At the top of a cabinet door, a headed pin 8 in diameter and 70 long drops through the hollow top rail into the door's bush. This piece guides the pin and must let it be locked from inside the cabinet, so that nobody can draw it out from above while the door is shut. The rail is 50 high, with 14.2 mm holes in line through its two 1.2 mm flanges, and is open toward the cabinet's inside. The pin's head, 14 across, rests level with the rail's upper face. The bush's flange turns 3 below the rail's lower face and must not rub on the rail. An M4 x 5 set screw does the locking. A forced door loads the pin sideways with 2.1 kN. At two a cabinet, 800 are needed a year.

A plain steel sleeve, sawn from tube, answers the guiding. It is 14 in diameter with an 8.1 bore and is welded into both flanges of the rail, so the sideways 2.1 kN is taken at two levels 50 mm apart.

It is 52 long. The upper end is flush, so the pin's head sits on it. The lower end stands 2 mm out of the rail, which leaves 1 mm to the bush's flange and keeps a lifted door off the sheet.

For the lock, one wall is tapped M4 at half the rail's height and turned toward the rail's open back. The wall is 2.95 thick, about four turns of thread. The 5 mm screw bears on the pin and stands about 2 mm out of the sleeve, within reach of a key from inside but not from the roof.

The part in FreeCAD (millimetres):

```python
"""Top sleeve."""

import FreeCAD as App
import Part
from FreeCAD import Vector

BASE = 100
TOP = 1790
BOTTOM_RAIL, MIDDLE_RAIL, OPENING = 42, 36, 781
SILLS = [BASE + BOTTOM_RAIL, BASE + BOTTOM_RAIL + OPENING + MIDDLE_RAIL]
HEADS = [z + OPENING for z in SILLS]
TOP_RAIL = TOP - HEADS[1]
SET_D = 4
SLEEVE_D, SLEEVE_BORE, SLEEVE_PROUD = 14, 8.1, 2  # welded through the rails


def sleeve(height, below, above):
    """It passes through a rail of this height, from z = 0, and stands proud toward the doors."""
    base = Vector(0, 0, -below)
    length = below + height + above
    outer = Part.makeCylinder(SLEEVE_D / 2, length, base)
    bore = Part.makeCylinder(SLEEVE_BORE / 2, length, base)
    return outer.cut(bore)


set_hole = Part.makeCylinder(
    SET_D / 2, SLEEVE_D, Vector(0, 0, TOP_RAIL / 2), Vector(1, 0, 0)
)

result = sleeve(TOP_RAIL, SLEEVE_PROUD, 0).cut(set_hole)
Part.show(result)
```
